- Keeps two body plates apart at a drone's tail, where the battery is plugged in before every flight.
- Datum: body centre, y to the tail, z = 0 on the lower plate's top face; mm.
- The upper plate lies 8 above. The lower plate's edge runs from (±29, 52) by (±21.5, 60) to (±21.5, 105); it is 2.5 thick.
- The plug's body, 21 × 10.4, passes through both plates at (0, 96). Its M3 screws at (±14.5, 96) draw the plates together.
- The lower plate has 3 mm holes at (±17, 90).
- Loads: pushing and pulling the plug by hand; side knocks on the tail.
- Weight counts. 300 a year, outdoors.

The plug's screws squeeze the plates here, so the spacer must be the full 8 mm thick and solid round them. From y = 87 to 105 it is a block with an opening of 21.5 × 10.9 mm for the plug and two 3.5 mm screw holes.

Further forward it only has to hold the plates' edges apart. There it thins to two rails, 2.5 mm wide along the tail, which follow the edge and leave the middle empty to save weight.

Sintered PA12 suits 300 a year: no mould, and rails, pegs and guards come in one piece. Two tapered pegs underneath locate it while the upper plate is fitted. On each side a 2 mm guard stands outside the plates and reaches down over the lower one's edge, so a knock there, or from anything flat against the tail's straight edge, meets nylon first. It runs from y = 81 to 98 and stops 0.5 mm below the upper plate; before, behind and above it a narrow obstacle can still strike the plates' bare edges. It is held 0.15 mm off the edge, for the play of a sintered piece.

The model, in build123d:

```python
"""Tail spacer. z = 0 is the ground under the drone's feet; the lower plate's top face lies at z = 69."""

import math
from build123d import *

PLATE = 2.5  # thickness of the body plates
ARM_T = 8
ARM_Z = 73  # middle plane of the spacer
ARM_LOW, ARM_TOP = ARM_Z - ARM_T / 2, ARM_Z + ARM_T / 2
BELLY = ARM_LOW - PLATE
M3_FREE = 3.3
PEG_D = 2.7
PEG_TIP = 2
PEG_H = 2
FIT = 0.15  # play of a printed piece
UP = (Align.CENTER, Align.CENTER, Align.MIN)
TAIL_HALF = 21.5
XT90_Y = 96
XT90_BODY = (21, 10.4)
XT90_SCREWS = 29
SPACER_OUTLINE = [(27.5, 51.5), (TAIL_HALF, 59.5), (TAIL_HALF, 105)]
SPACER_HOLLOW, SPACER_PEG = [(24.25, 51.5), (19, 58.5), (19, 87)], (17, 90)
BUMPER_T, BUMPER_ROOT_AT, BUMPER_ROOT = 2, (89.5, 72.5), (1, 11, 7)
SPACER_BUMPER = [(81, 73), (84, 76.5), (95, 76.5), (98, 73), (98, 70), (95, BELLY), (84, BELLY), (81, 70)]  # (y, z)


def corner(a, b, c, radius):
    """Start, middle and end of the arc that rounds the corner at b."""
    u, v = (a - b).normalized(), (c - b).normalized()
    half = math.radians(u.get_angle(v)) / 2
    run = radius / math.tan(half)
    return b + u * run, b + (u + v).normalized() * (radius / math.sin(half) - radius), b + v * run


def outline(points, radius=0):
    """A sketch through corners (x, y) or (x, y, own radius)."""
    at = [Vector(p[0], p[1]) for p in points]
    radii = [p[2] if len(p) > 2 else radius for p in points]
    arcs = [corner(at[i - 1], at[i], at[(i + 1) % len(at)], r) if r else (at[i],) * 3 for i, r in enumerate(radii)]
    with BuildSketch() as shape:
        with BuildLine():
            for arc, following, r in zip(arcs, arcs[1:] + arcs[:1], radii):
                if r:
                    ThreePointArc(*arc)
                if (following[0] - arc[2]).length > 1e-6:
                    Line(arc[2], following[0])
        make_face()
    return shape.sketch


def whole(half):
    """A left half, completed by its mirror image."""
    return [*half, *((-p[0], *p[1:]) for p in reversed(half) if p[0])]


def pairs(*points):
    return [(side * x, y) for x, y in points for side in (1, -1)]


def side_plane(x):
    """For sketches in (y, z); it extrudes toward +x."""
    return Plane.YZ.offset(x)


def peg():
    with BuildPart() as part:
        Cone(PEG_D / 2, PEG_TIP / 2, PEG_H, align=UP)
    return part.part


XT90_XY = pairs((XT90_SCREWS / 2, XT90_Y))

with BuildPart() as spacer:
    with BuildSketch(Plane.XY.offset(ARM_LOW)):
        add(outline(whole(SPACER_OUTLINE), 1))
        add(outline(whole(SPACER_HOLLOW)), mode=Mode.SUBTRACT)
        with Locations((0, XT90_Y)):
            RectangleRounded(XT90_BODY[0] + 0.5, XT90_BODY[1] + 0.5, 2, mode=Mode.SUBTRACT)
    extrude(amount=ARM_T)
    for side in (1, -1):
        with BuildSketch(side_plane(side * (TAIL_HALF + FIT))):
            add(outline(SPACER_BUMPER))
        extrude(amount=side * BUMPER_T)
        with Locations((side * TAIL_HALF, *BUMPER_ROOT_AT)):
            Box(*BUMPER_ROOT)
    with Locations([(x, y, ARM_LOW) for x, y in pairs(SPACER_PEG)]):
        add(peg(), rotation=(180, 0, 0))
    with Locations([(x, y, ARM_TOP) for x, y in XT90_XY]):
        Hole(M3_FREE / 2 + 0.1)

result = spacer.part
```
